A gas spring on each side holds up the hatch of an electrical cabinet. Its lower ball stud needs an anchorage on the cabinet's side wall, which is only 2 mm steel sheet.

Datum: the wall's inner face, at the ball's position. The ball's centre must be 51 mm from the wall. The stud's seat lies 11 mm behind the ball's centre, and its M6 thread is 12.5 mm long, square to the wall. The spring pushes with 300 N, parallel to the wall, at 40° to 49° to the horizontal over the hatch's travel.

A cable entry frame is fixed to the same wall; its top edge is 46 mm below the ball. The outside of the wall must stay free of screw heads. The spring has to be replaceable. 600 a year.

The load is small, but it acts 51 mm from a thin wall: 300 N x 51 mm = 15 N m. The anchorage must spread this moment over the sheet and give the stud enough thread.

A solid block does both. I saw 150 mm from 40 x 40 S235 bar and weld it to the wall with its length horizontal. Its 40 mm thickness puts the stud's seat where the ball needs it, 40 + 11 = 51 mm from the wall. The horizontal part of the push is spread over 150 mm of sheet. The lower edge stays 26 mm above the cable entry frame.

An M6 thread, 15 mm deep in the middle of the face, takes the 12.5 mm stud. The hole is blind, so the cabinet stays sealed and nothing shows outside. The stud unscrews when the spring is changed.

CAD program (FreeCAD, mm):

```python
"""Strut pad."""

import math
import FreeCAD as App
import Part
from FreeCAD import Vector

STRUT_PAD = (150, 40, 40)
THREAD = {3: (0.5, 3.4, 6.5), 4: (0.7, 4.5, 8), 5: (0.8, 5.5, 10), 6: (1, 6.6, 11), 8: (1.25, 9, 15), 10: (1.5, 11, 18), 20: (2.5, 22, 33)}
DOWN = Vector(0, 0, -1)


def bore(shape, places, d, deep):
    for place in places:
        shape = shape.cut(Part.makeCylinder(d / 2, deep, place, DOWN))
    return shape


def tap(shape, places, d, deep):
    """Threads at their major diameter, with the tap drill three pitches deeper."""
    shape = bore(shape, places, d, deep)
    return bore(shape, places, round(d - THREAD[d][0] + 0.01, 1), deep + math.ceil(3 * THREAD[d][0]))


def make_strut_pad():
    length, width, height = STRUT_PAD
    part = Part.makeBox(length, width, height, Vector(-length / 2, -width / 2, 0))
    return tap(part, [Vector(0, 0, height)], 6, 15)


result = make_strut_pad()
Part.show(result)
```
